Design the high-voltage coil for one limb of a three-phase transformer; 900 a year. It takes 10 kV at 12.83 V a turn, with taps from 5% fewer to 5% more turns, and carries 44 A at worst. Aim for 2.2 A/mm².

It is wound over an insulating barrier with spacer strips. Measured from the coil's axis, the strips' outer surface is 236 mm wide and reaches 192 mm to the rear and 203 mm to the front, where it bulges over a copper bar; the ends are well rounded. The next coil's axis is 312 mm away, and at least 10 mm must remain between coils. The low-voltage coil inside has 640 mm of copper height, and both must match to keep axial forces balanced.

In a short circuit the coil is pushed outward at 2.4 MPa. Boards back its flat sides; its rounded ends must hold by themselves. It is cooled by oil at up to 100 °C.

10,000 / 12.83 gives 779 turns, and 5% more makes 818. At 2.2 A/mm², 44 A needs 20 mm² of copper, so I wind enamelled strip of 7.5 × 2.65 mm. Half-hard copper resists the outward push better than soft.

Ten layers of 82 turns hold them. The strip climbs by its own width in each turn, so a layer takes 83 widths; with 0.1 mm of enamel that is 83 × 7.6 = 631 mm. I pack the 9 mm left of the 640 mm height half at each end, so the copper stays centred on the low-voltage coil's and within 1.5% of its height. With 0.5 mm of epoxy-coated paper between layers, five layers build up to about 16 mm and bond into one stiff shell.

A 5 mm oil duct parts the two shells, but only round the ends. Along the flat sides the coil is solid, so the 2.4 MPa passes straight through to the boards and no duct can be crushed. That also keeps the coil to 300 mm wide, 12 mm from its neighbour.

The outline follows the barrier and keeps its bulge at the front, so each layer lies tight on the one below.

The model, in build123d:

```python
"""HV coil."""

from math import acos, cos, sin, tan
from build123d import *

UP = (0, 0, 1)
STANDING = (Align.CENTER, Align.CENTER, Align.MIN)
LIMB_PITCH = 312
FORM_X, FORM_Y = 30, 99  # centres of the corners
BAR_T = 10
BAR_COVER_T = 1
LV_R = (46, 77)
LV_DUCT = 59
HV_R = (93, 130)
HV_DUCT = 109
HUMP = BAR_T + BAR_COVER_T  # barrier and HV coil are built out by so much over the finish bar, which thus has the whole gap
HUMP_SLANT = acos(LV_R[1] / (LV_R[1] + HUMP))
COOLING_DUCT, DUCT_BLEND, SOLID_Y = 5, 2.5, 114  # the ducts run round the coils' ends only: the long sides are solid, for the 2.4 MPa of a short circuit
WINDING_H = 640


def layer(r):
    """The outline of a layer with that corner radius. Its long sides lie further in by the ducts under it; outside the LV coil it has the hump."""
    inset, crest = COOLING_DUCT * sum(r > duct for duct in (LV_DUCT, HV_DUCT)), r - LV_R[1]
    with BuildSketch() as s:
        RectangleRounded(2 * (FORM_X + r), 2 * (FORM_Y + r), r)
        if inset:
            Rectangle(2 * (FORM_X + r - inset), 2 * (FORM_Y + r), mode=Mode.INTERSECT)
            columns = s.vertices().group_by(Axis.X)
            fillet(columns[0] + columns[-1], r - DUCT_BLEND * inset)
        if crest > 0:
            half = [(FORM_X + crest * tan(HUMP_SLANT / 2), -FORM_Y - r - HUMP), (FORM_X + r * sin(HUMP_SLANT), -FORM_Y - r * cos(HUMP_SLANT))]
            Polygon(*half, *[(-x, y) for x, y in half[::-1]], align=None)
            fillet(s.vertices().group_by(Axis.Y)[0], crest)
    return s.sketch


def wrap(radii, height):
    """What is wound between two layers."""
    inside, outside = (layer(r) for r in radii)
    with BuildPart() as p:
        extrude(outside, amount=height, dir=UP)
        extrude(inside, amount=height, dir=UP, mode=Mode.SUBTRACT)
    return p.part


radii = HV_R
duct = HV_DUCT

with BuildPart() as ducts:
    add(wrap((duct, duct + COOLING_DUCT), WINDING_H))
    Box(LIMB_PITCH, 2 * SOLID_Y, WINDING_H, align=STANDING, mode=Mode.SUBTRACT)
with BuildPart() as p:
    add(wrap(radii, WINDING_H))
    add(ducts.part, mode=Mode.SUBTRACT)

result = p.part
```
